Four of these pillars hold the roof of a racing quadcopter 31 mm above its floor, face to face. An M3 screw enters each end on the pillar's axis, reaching 3 to 4 mm in. Beside the front pair, the edge of a camera wall passes 2.8 mm from the axis over the full height. A 120 g camera rides on the roof, and in a 20 g landing it presses down with 24 N; the craft also lands upside down. The yearly need is 4,000, and field staff fit them by hand.

A round pillar 5 mm across passes the camera wall with 0.3 mm to spare and leaves 1 mm of metal round an M3 thread, or 0.7 mm under the knurl. The upside-down landing loads the pillars most, for they then carry the craft: its 245 g and about 200 g of pack and propellers make 87 N at 20 g. Even if one pillar took all of it, the threaded section, about 8 mm² under the knurl, would see only 11 MPa, and 6061-T6 yields at about 275 MPa. Strength is therefore no problem, and 6061-T6 is chosen because it turns cleanly and is light.

Each is turned from 5 mm bar, so the end lands need no reducing. Rolling a knurl of 0.5 mm pitch raises the surface by about 0.17 mm a side, over half the gap to the camera wall, so the middle 26 mm is first turned down to 4.6 mm and the crests stay within 5 mm. Both ends are drilled 8.5 mm and threaded 6 mm deep: the screws never reach the end of the thread, and the middle stays solid. The 0.2 mm end chamfers remove the burr without giving up much seat. A diamond knurl between plain end lands lets fingers hold the pillar while the screw is tightened.

CAD program (CadQuery, mm):

```python
"""Standoff. The diamond knurl between the 2.5 mm end lands is not drawn."""

import cadquery as cq

M3 = 3
M3_CORE = 2.5
STANDOFF_D = 5
STANDOFF_L = 31
STANDOFF_THREAD = 6
STANDOFF_DRILL = 8.5
STANDOFF_CHAMFER = 0.2


def turned(profile):
    """A section of (radius, z) points, to revolve about z."""
    return cq.Workplane("XZ").polyline(profile).close()


r, c, point = STANDOFF_D / 2, STANDOFF_CHAMFER, 0.3 * M3_CORE
end = [(r, c), (r - c, 0), (M3 / 2, 0), (M3 / 2, STANDOFF_THREAD), (M3_CORE / 2, STANDOFF_THREAD), (M3_CORE / 2, STANDOFF_DRILL), (0, STANDOFF_DRILL + point)]
standoff = turned(end + [(x, STANDOFF_L - z) for x, z in reversed(end)]).revolve(360, (0, 0), (0, 1))

result = standoff
```
